The hammer carriage of a rock drill runs up and down a steel guide plate, 110 mm wide and 12 mm thick. Four of these parts, one near each corner, guide it on the plate's front face and edges.

Datum: the carriage's flat rear face and the guide's centre line.

- The guide's front face lies 6 mm behind the datum face, its edges 55 mm from the centre line.
- Play: 0.3 mm at the front face and at the edge.
- A keeper bar closes the guide from behind, on a 2 mm shim. Its face must stand 18.3 mm behind the datum face.
- Two M10 bolts pass through carriage, part and shim into the keeper, 72 mm from the centre line and 38 mm apart.
- Load on the front face: 2.6 kN, when 10 kN pulls on a stuck steel.
- Rock dust, oil mist, about 1,800 blows a minute.
- Needed: 160 a year.

This part should wear instead of the long guide plate, and it must stand dust and poor greasing. Phosphor bronze on steel does both.

I mill it from flat bar as a block 66 mm long, 40 wide and 16.3 thick. With the 2 mm shim, that puts the keeper at 18.3 mm. A rebate leaves a lip 5.7 mm thick, which gives the front face its 0.3 mm of play. The rebate is 8.3 mm wide, so the lip covers 8 mm of the guide and the edge has its 0.3 mm too.

The lip lies flat against the carriage, so it is squeezed and not bent. 2,600 N on 8 × 66 mm is 4.9 MPa, low enough for slow sliding.

Top and rebate are cut from one zero, because their difference sets the fit. The two 11 mm holes are plain, so no thread is cut in the bronze. They leave 0.5 mm round each bolt, more than the play at the edge, so the part is set with a 0.3 mm feeler gauge against the guide's edge before the bolts are tightened.

CAD program (CadQuery, mm):

```python
"""Wear shoe."""

import cadquery as cq


def row_of(pitch, count):
    return [pitch * (k - (count - 1) / 2) for k in range(count)]


CLEAR = {5: 5.5, 6: 6.6, 8: 9, 10: 11, 12: 13.5, 16: 17.5, 20: 22}
GUIDE_W = 110
GUIDE_T = 12
SHOE_W = 40
SHOE_L = 66
SHOE_IN = 47
SHOE_FRONT = 6
SHOE_PLAY = 0.3
SHOE_BOLT_X = 72
SHOE_BOLTS = row_of(38, 2)
SHIM_T = 2
SHOE_T = SHOE_FRONT + GUIDE_T + SHOE_PLAY - SHIM_T

SHOE_STEP, SHOE_HOLES = GUIDE_W / 2 - SHOE_IN + SHOE_PLAY, [(x, SHOE_BOLT_X - SHOE_IN) for x in SHOE_BOLTS]


def make_wear_shoe():
    """Its seat lies on z = 0 with z toward the rear, and its rebate opens toward -y; y = 0 lies 47 from the guide's centre line."""
    rebate_z = SHOE_FRONT - SHOE_PLAY
    rebate = cq.Workplane("XY", origin=(0, 0, rebate_z)).box(
        SHOE_L, SHOE_STEP, SHOE_T - rebate_z, centered=(True, False, False)
    )
    return (
        cq.Workplane("XY")
        .box(SHOE_L, SHOE_W, SHOE_T, centered=(True, False, False))
        .faces(">Z")
        .workplane(origin=(0, 0, 0))
        .pushPoints(SHOE_HOLES)
        .hole(CLEAR[10])
        .cut(rebate)
    )


result = make_wear_shoe()
```
